A field robot's battery drops in through a hatch and must land in its place without touching the electronics on either side.

Datum: middle of the battery bay, top of its two cross bars; x across, y to the rear, z up, mm.
- Pack: 160 × 80 × 120, 2.9 kg, leads from its top.
- Cross bars: 20 wide, at y ±30, M4 threads at x ±95.
- Motor drivers and their plugs: beyond y ±45, from z 112 up.
- Hull walls: x ±113.
- Deck: underside at z 282, opening 176 × 96.
- A 25 wide strap goes round pack and cradle along x, passing between the bars.
- Shock: 10 g when the robot drops off a step, 285 N.
- The pack is changed by hand, often in a hurry. Two cradles a year.

A low tray would hold the pack, but on the way down it could still catch the drivers' plugs. So the walls go on up as a chute, 279 mm tall, to 3 mm below the deck. A 1 mm chamfer at the top leads in a pack that stands up to 1.3 mm off the middle. The deck's opening leaves it 8 mm a side, so the hand has to find the mouth; further off, the pack stops on the rim.

Between plugs at y ±45 and an 80 mm pack there is only 5 mm a side. Walls of 2 mm with 0.3 mm of play take 2.3 mm and leave 2.7 mm to the plugs. PA12 insulates and has no sharp edges to cut leads, and sintering makes the deep thin box in one piece.

The floor is 3 mm thick and rests on the bars, which take the 285 N. Four ears, 4 mm thick, reach out to the M4 threads, outside the pack, where a driver with a 300 mm blade gets at them from above while the deck is off. With the deck on they lie 7 mm outside its opening, and the cradle, 206 mm across its ears, doesn't pass it either.

Each end wall has a 60 × 132 mm window from z 50 up. The strap goes in there to pull on the pack itself, and leads can pass.

The part in OpenSCAD (millimetres):

```openscad
// Battery cradle. Stands on the bay's cross bars and rises to the hatch as a chute, which keeps the pack off the drivers' plugs and leads

$fn = 96;
eps = 0.01;

CLEAR = 4.5;  // M4, ISO 273 medium
HULL_BOTTOM = 46;
HULL_TOP = 340;
BAR_H = 12;
BAR_HOLES = [-95, -60, 60, 95];
BAY_BARS = [-30, 30];  // they carry the belly when it grounds under the pack
BATTERY = [160, 80, 120];
CRADLE_FLOOR = 3;
CRADLE_WALL = 2.3;
CRADLE_EAR = 4;
CRADLE_Z = HULL_BOTTOM + BAR_H;
CRADLE_H = HULL_TOP - 3 - CRADLE_Z;
CRADLE_SILL = 50;
CRADLE_WINDOW = [60, 132];  // a window in each end, for the strap and the pack's leads
CRADLE_HOLES = [for (x = [BAR_HOLES[0], BAR_HOLES[3]], y = BAY_BARS) [x, y]];

length = BATTERY[0];
width = BATTERY[1];
mouth = 1;  // chamfer around the chute's top

module pad(length, width, r) {
    offset(r = r)
        square([length - 2 * r, width - 2 * r], center = true);
}

module pocket(grow = 0) {
    pad(length + 0.6 + 2 * grow, width + 0.6 + 2 * grow, 5 + grow);
}

difference() {
    union() {
        linear_extrude(CRADLE_H)
            pad(length + 2 * CRADLE_WALL, width + 2 * CRADLE_WALL, 7);
        for (p = CRADLE_HOLES)
            translate([p[0] - sign(p[0]) * 6, p[1], 0])
                linear_extrude(CRADLE_EAR)
                    pad(28, 18, 4);
    }

    translate([0, 0, CRADLE_FLOOR])
        linear_extrude(CRADLE_H)
            pocket();

    hull() {
        translate([0, 0, CRADLE_H - mouth])
            linear_extrude(eps)
                pocket();
        translate([0, 0, CRADLE_H])
            linear_extrude(eps)
                pocket(mouth);
    }

    translate([-length, 0, CRADLE_SILL + CRADLE_WINDOW[1] / 2])
        rotate([90, 0, 90])
            linear_extrude(2 * length)
                pad(CRADLE_WINDOW[0], CRADLE_WINDOW[1], 8);

    for (p = CRADLE_HOLES)
        translate([p[0], p[1], -eps])
            cylinder(d = CLEAR, h = CRADLE_EAR + 2 * eps);
}
```
